This frame is the body of a drone's camera head, 100 a year. Datum: where pan and roll axes cross; x right, y back, z up.

The tilt axis runs along x at y = -18. Its motor's 47 mm face meets the head at x = -40, with M2.5 threads at z = ±18 and eight leads, a 6 mm bundle, in the middle. Those screws go in from inside the head.

Lids close it at z = ±27.5, with M2 screws at x = -36, y = -61, -31, 38 and x = 71, y = -61, -31, 17. A front plate, 115 x 61 mm, meets it at y = -69.5, M2 screws at x = -21.5 and 56.5, z = ±24.5; the cameras look through it.

Cameras and boards need x = -32 to 66, back to y = 34. They weigh toward the front, the tilt motor toward the left; the head must balance. The pan motor, 47 mm across, hangs 88.7 mm above the datum and must clear at any roll up to 45 degrees either way, from 120 degrees of downward tilt to 45 degrees of upward tilt. Shock: 67 N.

Stiff walls, many small threads and a good heat path point to one piece milled from 6061-T6, open above and below.

The walls do the balancing, so no trim weight is needed: 4.4 mm at the rear against the cameras, 3 mm on the right against the tilt motor, and only 1.4 mm on the left. A rib on each side wall steadies it under the cutter. The inner corners are rounded to 4.9 mm, so a cutter of up to 9 mm can follow them.

The far rear corner is cut back by 21 x 23 mm, because it would swing highest toward the pan motor when roll and tilt combine.

On the left a 12 mm hole passes the leads. In line with the two motor screws, the right wall has 5 mm holes for a long driver. In the shock the upper screw holds about 67 N x 58 mm / 41.5 mm = 94 N. The 4 mm front wall has a 99 x 42 mm opening for the lenses and keeps metal for the front plate's threads.

The model, in build123d:

```python
"""Head frame."""

import math
from build123d import *

CAP_SCREWS = [(0, -18), (0, 18)]
TILT_Y = -18
HEAD_LEFT, HEAD_W, HEAD_H, HEAD_FRONT, HEAD_BACK = -40, 115, 61, -69.5, 44
HEAD_X, HEAD_RIGHT = HEAD_LEFT + HEAD_W / 2, HEAD_LEFT + HEAD_W
HEAD_CUT = (21, 23)  # the far rear corner is cut back to pass under the pan motor
HEAD_WALL = 1.4
HEAD_FRONT_WALL = 4
HEAD_CORNER = 5
HEAD_LID = 3
HEAD_THREAD = 4.5
FRAME_H = HEAD_H - 2 * HEAD_LID
HEAD_SCREWS = [(x, y) for x, last in ((HEAD_LEFT + 4, HEAD_BACK - 6), (HEAD_RIGHT - 4, HEAD_BACK - HEAD_CUT[1] - 4)) for y in (-61, -31, last)]
FACE_SCREWS = [(HEAD_X + x, z) for x in (-39, 39) for z in (-24.5, 24.5)]
HEAD_REAR_WALL, HEAD_RIGHT_WALL = 4.4, 3  # they also balance the cameras about tilt, and the tilt motor about roll
HEAD_BOSS, HEAD_RIB, LEFT_RIBS, RIGHT_RIBS = 6.4, 3, (5,), (-6,)  # how far the screws' bosses reach in; the height and places of the side walls' ribs
CLEAR = {2: 2.4, 2.5: 2.9, 3: 3.4, 4: 4.5, 5: 5.5}
PITCH = {2: 0.4, 2.5: 0.45, 3: 0.5, 4: 0.7, 5: 0.8}
DOWN = (Align.CENTER, Align.CENTER, Align.MAX)


def aim(at, way=(0, 0, 1)):
    """A place whose z axis points along way."""
    return Plane(at, z_dir=way).location


def polar(r, angle):
    return r * math.cos(math.radians(angle)), r * math.sin(math.radians(angle))


def turned(profile, axis=Axis.Z):
    """A solid of revolution from (radius, place along the axis) points."""
    with BuildPart() as solid:
        with BuildSketch(Plane.XZ):
            Polygon(*(profile if axis == Axis.Z else [(along, r) for r, along in profile]), align=None)
        revolve(axis=axis)
    return solid.part


def tapped(d, depth):
    """A blind thread down from z = 0, over its deeper core hole."""
    core, bottom = (d - PITCH[d]) / 2, -depth - 2 * PITCH[d]
    return turned([(0, 0), (0, bottom - 0.6 * core), (core, bottom), (core, -depth), (d / 2, -depth), (d / 2, 0)])


def rounded_corners(sketch, radius):
    """The sketch with each convex corner rounded, as a cutter leaves a pocket."""
    face = sketch.face()
    sharp = [v for v in face.vertices() if sum(face.is_inside(Vector(v) + Vector(*polar(0.05, a))) for a in range(5, 360, 15)) < 11]
    return face.fillet_2d(radius, sharp)


def head_outline():
    with BuildSketch() as outline:
        Polygon((HEAD_LEFT, HEAD_FRONT), (HEAD_RIGHT, HEAD_FRONT), (HEAD_RIGHT, HEAD_BACK - HEAD_CUT[1]), (HEAD_RIGHT - HEAD_CUT[0], HEAD_BACK), (HEAD_LEFT, HEAD_BACK), align=None)
        fillet([v for v in outline.vertices() if v.Y > 0], HEAD_CORNER)
    return outline.sketch


def head_room():
    """The inside of the head, round the bosses of the lid screws and the ribs of the side walls."""
    front, back, crest, slope = HEAD_FRONT + HEAD_FRONT_WALL, HEAD_BACK - HEAD_REAR_WALL, 1.5, HEAD_CUT[1] / HEAD_CUT[0]

    def side(screws, ribs, wall):
        """A side wall from front to back: how far in, and where."""
        ridge = lambda y, reach: [(wall, y - crest - reach + wall), (reach, y - crest), (reach, y + crest), (wall, y + crest + reach - wall)]
        first, middle, last = (ridge(y, HEAD_BOSS) for x, y in screws)
        return [(HEAD_BOSS, front), *first[2:], *middle, *(corner for y in ribs for corner in ridge(y, wall + HEAD_RIB)), *last[:2]]

    *left, (_, last_boss) = side(HEAD_SCREWS[:3], LEFT_RIBS, HEAD_WALL)
    right = side(HEAD_SCREWS[3:], RIGHT_RIBS, HEAD_RIGHT_WALL)
    cut_start, cut_end = HEAD_RIGHT - HEAD_BOSS, HEAD_RIGHT - HEAD_CUT[0] - HEAD_WALL / 2 + (HEAD_REAR_WALL - HEAD_WALL) / slope
    with BuildSketch() as room:
        Polygon(*[(HEAD_RIGHT - x, y) for x, y in right], (cut_start, back - (cut_start - cut_end) * slope), (cut_end, back),
                (HEAD_LEFT + HEAD_BOSS + back - last_boss, back), *[(HEAD_LEFT + x, y) for x, y in reversed(left)], align=None)
    return rounded_corners(room.sketch, 4.9)


HEAD_WINDOW, HARNESS_HOLE, DRIVER_HOLE = (HEAD_W - 16, 42), 12, 5
DRIVER_HOLES = [aim((HEAD_RIGHT, TILT_Y + y, z), (1, 0, 0)) for y, z in CAP_SCREWS]  # in line with the screws into the tilt rotor

with BuildPart() as frame:
    extrude(head_outline(), amount=FRAME_H / 2, both=True)
    extrude(head_room(), amount=FRAME_H / 2, both=True, mode=Mode.SUBTRACT)
    with BuildSketch(Plane.XZ.offset(-HEAD_FRONT)):
        with Locations((HEAD_X, 0)):
            RectangleRounded(*HEAD_WINDOW, 5)
    extrude(amount=-HEAD_FRONT_WALL - 4, mode=Mode.SUBTRACT)
    with Locations(*[aim((x, HEAD_FRONT, z), (0, -1, 0)) for x, z in FACE_SCREWS]):
        Cylinder(1, HEAD_FRONT_WALL + 0.5, align=DOWN, mode=Mode.SUBTRACT)
    with Locations(*[aim((x, y, way * FRAME_H / 2), (0, 0, way)) for x, y in HEAD_SCREWS for way in (-1, 1)]):
        add(tapped(2, HEAD_THREAD), mode=Mode.SUBTRACT)
    with BuildSketch(Plane.YZ.shift_origin((0, TILT_Y, 0)).offset(HEAD_LEFT)):
        Circle(HARNESS_HOLE / 2)
        with Locations(*CAP_SCREWS):
            Circle(CLEAR[2.5] / 2)
    extrude(amount=HEAD_WALL + 1, mode=Mode.SUBTRACT)
    with Locations(*DRIVER_HOLES):
        Cylinder(DRIVER_HOLE / 2, HEAD_RIGHT_WALL + 1, align=DOWN, mode=Mode.SUBTRACT)

result = frame.part
```
